The last gear of a waterproof servo, with the shaft that carries the steering arm. z = 0 is the underside of the lower bearing.

- Lower bearing 5 x 9 x 2.5, inner ring on a fixed post, z = 0 to 2.5. Upper bearing 6 x 10 x 2.5, z = 6.4 to 8.9.
- Driven at 10.5 mm centres by 11 teeth, module 0.5, shift +0.4, z = 1.35 to 4.5. Reduction 2.82:1.
- The driving pinion's 14.1 mm wheel lies at z = 4.5 to 6.
- O-ring 6 x 1 at z = 9.1 to 10.25; water above it.
- Arm: 25-tooth, 5.9 mm spline, socket 3.5 deep, shaft end at z = 15, M3 x 6 screw.
- A sensor coupler, 4.5 x 3.5 x 2, presses in from below, its top at z = 4.8.
- Fixed stops begin 5.05 mm from the axis, above z = 4.5. They act 95 degrees each way from mid travel, where the stop finger points away from the driving pinion and its wheel.
- 0.98 N m, plus 59 N sideways at z = 16.
- 20,000 a year.

Gear and shaft are one piece, so no joint has to carry 0.98 N m. The top stands in water and the teeth need hardness, which points to stainless 420. Metal injection moulding forms the teeth, spline, stop finger and pocket together. The piece is then tapped, hardened, and ground at the two places that need it: the 5.99 mm journal and the 8.99 mm bearing recess.

The lower bearing sits inside the 31-tooth gear, which is 4 mm thick and keeps 2.4 mm between recess and tooth root. A 6.5 mm collar clears the neighbouring wheel by 0.2 mm.

The finger reaches 6.8 mm and overlaps the stops by 1.75 mm, of which 1.55 mm is flat.

The spline section, 5.15 mm at the root round an M3 thread, sees 980 / 23.7 = 41 MPa in torsion. Its grooves run out in a 0.7 mm ramp that leads the O-ring onto the journal. The thread is blind: 2.4 mm of solid metal separates it from the coupler's pocket, so water cannot pass down the middle.

The part in FreeCAD (millimetres):

```python
"""Output gear. Gear, shaft and spline in one; z = 0 is the gear's underside, 0.1 mm above the brief's zero.

Constants that end in _Z or _TOP are heights above the servo's underside, 17.6 mm below the gear's.
"""

import math
import FreeCAD as App
import Part
from FreeCAD import Vector

LEAD_IN = 0.3  # at the mouths of seats and bores, and on what goes into them
# module, teeth, shift, addendum, backlash: the addendum is in modules; the backlash is taken off the teeth of each gear
LAST_WHEEL = (0.5, 31, -0.4, 1, 0.02)
PRESSURE_ANGLE = 20
ROOT_FILLET = 0.38  # radius at the root of every tooth, in modules, as on the ISO 53 rack
TOP_PLAY = 0.15
SPLINE_TEETH, SPLINE_D, SPLINE_ROOT_D, SPLINE_LAND = 25, 5.9, 5.15, 0.1
SHAFT_TOP, SPLINE_L, SPLINE_CHAMFER = 32.5, 4.5, 0.45
SPLINE_RUN_OUT = 0.7  # the grooves rise to the journal as a ramp, which leads the seal on
THREAD_D, THREAD_L, TAP_DRILL_D, TAP_DRILL_L, THREAD_MOUTH_D = 3, 5.5, 2.5, 7, 3.5
OUTPUT_Z, OUTPUT_T, COLLAR_D = 17.6, 4, 6.5
BEARING_W = 2.5
UPPER_BEARING_Z, LOWER_BEARING_Z = 23.9, 17.5
COLLAR_TOP = UPPER_BEARING_Z - TOP_PLAY
JOURNAL_D = 5.99
RECESS_D = 8.99
RELIEF_D = 7.8
RELIEF_H = 0.25
RECESS_H = LOWER_BEARING_Z + BEARING_W - OUTPUT_Z
KEY_W, KEY_L, KEY_R, KEY_TOP = 3.4, 4.6, 0.4, 22.3  # pocket for the potentiometer's coupler
FINGER_W, FINGER_R, FINGER_TOP = 1.5, 6.8, 23.5  # the stop on the output gear


def polar(r, angle, z=0):
    return Vector(r * math.cos(angle), r * math.sin(angle), z)


def tip_d(gear):
    module, teeth, shift, addendum, _ = gear
    return module * (teeth + 2 * addendum + 2 * shift)


def root_d(gear):
    module, teeth, shift, _, _ = gear
    return module * (teeth - 2.5 + 2 * shift)


def spline_points(z):
    """The corners of the 25 V-shaped teeth, the first on +x."""
    step, tip_r, root_r = 2 * math.pi / SPLINE_TEETH, SPLINE_D / 2, SPLINE_ROOT_D / 2
    tip, root = SPLINE_LAND / 2 / tip_r, (step - SPLINE_LAND / root_r) / 2
    return [polar(r, k * step + a, z) for k in range(SPLINE_TEETH) for r, a in ((root_r, -root), (tip_r, -tip), (tip_r, tip), (root_r, root))]


def teeth_outline(gear):
    """Involute teeth with rounded roots, the first on +x."""
    module, teeth, shift, _, backlash = gear
    pressure, pitch_r = math.radians(PRESSURE_ANGLE), module * teeth / 2
    base_r, tip_r, root_r = pitch_r * math.cos(pressure), tip_d(gear) / 2, root_d(gear) / 2
    base_half = (module * (math.pi / 2 + 2 * shift * math.tan(pressure)) - backlash) / (2 * pitch_r) + math.tan(pressure) - pressure

    def half(r):
        roll = math.acos(min(base_r / r, 1))
        return base_half - math.tan(roll) + roll

    fillet_r = ROOT_FILLET * module
    foot_r = math.sqrt(root_r * (root_r + 2 * fillet_r))  # where the fillet leaves the flank
    root_half = half(foot_r) + math.asin(fillet_r / (root_r + fillet_r))
    start_r, step = max(base_r, foot_r), 2 * math.pi / teeth
    radii = [start_r + (tip_r - start_r) * f for f in (0, 0.1, 0.3, 0.6, 1)]
    edges = []
    for k in range(teeth):
        for side in (-1, 1):
            way = -side  # up the first flank, down the second
            flank = [polar(r, k * step + side * half(r)) for r in radii]
            foot = polar(foot_r, k * step + side * half(foot_r))
            root = polar(root_r, k * step + side * root_half)
            centre = polar(root_r + fillet_r, k * step + side * root_half)
            middle = (foot - centre) + (root - centre)
            middle.normalize()
            flank_edges = [Part.Arc(*[root, centre + middle * fillet_r, foot][::way]).toShape()]
            if foot_r < start_r:
                flank_edges.append(Part.LineSegment(*[foot, flank[0]][::way]).toShape())
            curve = Part.BSplineCurve()
            curve.interpolate(flank[::way])
            flank_edges.append(curve.toShape())
            edges.extend(flank_edges[::way])
            if side == -1:
                edges.append(Part.Arc(*[polar(tip_r, k * step + f * half(tip_r)) for f in (-1, 0, 1)]).toShape())
        edges.append(Part.Arc(*[polar(root_r, k * step + a) for a in (root_half, step / 2, step - root_half)]).toShape())
    return Part.Face(Part.Wire(edges))


def rounded_box(length, width, height, radius, corner):
    """A box with its upright edges rounded."""
    box = Part.makeBox(length, width, height, corner)
    upright = [e for e in box.Edges if abs(e.Vertexes[0].Z - e.Vertexes[1].Z) > height / 2]
    return box.makeFillet(radius, upright)


top, collar_top = SHAFT_TOP - OUTPUT_Z, COLLAR_TOP - OUTPUT_Z
spline_z = top - SPLINE_L
corners = spline_points(spline_z)
spline = Part.Face(Part.makePolygon(corners + corners[:1])).extrude(Vector(0, 0, SPLINE_L))
# 45 degree chamfer at the top of the spline
chamfer_r = SPLINE_D / 2 - SPLINE_CHAMFER
spline = spline.common(Part.makeCone(chamfer_r + SPLINE_L, chamfer_r, SPLINE_L, Vector(0, 0, spline_z)))

gear = teeth_outline(LAST_WHEEL).extrude(Vector(0, 0, OUTPUT_T))
collar = Part.makeCylinder(COLLAR_D / 2, collar_top)
journal = Part.makeCylinder(JOURNAL_D / 2, spline_z)
run_out = Part.makeCone(SPLINE_D / 2 - 0.05, SPLINE_ROOT_D / 2 - 0.05, SPLINE_RUN_OUT, Vector(0, 0, spline_z))
# the finger that meets the cover's stops
finger = rounded_box(FINGER_R, FINGER_W, FINGER_TOP - OUTPUT_Z - OUTPUT_T, 0.2, Vector(0, -FINGER_W / 2, OUTPUT_T))
gear = gear.multiFuse([collar, journal, spline, run_out, finger]).removeSplitter()

# centre thread
sink_h = (THREAD_MOUTH_D - THREAD_D) / 2
drill_tip_h = 0.3 * TAP_DRILL_D
thread = [
    Part.makeCylinder(THREAD_D / 2, THREAD_L, Vector(0, 0, top - THREAD_L)),
    Part.makeCone(THREAD_D / 2, THREAD_MOUTH_D / 2, sink_h, Vector(0, 0, top - sink_h)),
    Part.makeCylinder(TAP_DRILL_D / 2, TAP_DRILL_L, Vector(0, 0, top - TAP_DRILL_L)),
    Part.makeCone(0, TAP_DRILL_D / 2, drill_tip_h, Vector(0, 0, top - TAP_DRILL_L - drill_tip_h)),
]
# seat of the lower bearing and pocket for the coupler
seat = [
    Part.makeCylinder(RECESS_D / 2, RECESS_H),
    Part.makeCone(RECESS_D / 2 + LEAD_IN, RECESS_D / 2, LEAD_IN),
    Part.makeCylinder(RELIEF_D / 2, RECESS_H + RELIEF_H),
    rounded_box(KEY_L, KEY_W, KEY_TOP - OUTPUT_Z, KEY_R, Vector(-KEY_L / 2, -KEY_W / 2, 0)),
]
for tool in thread + seat:
    gear = gear.cut(tool)

result = gear.removeSplitter()
Part.show(result)
```
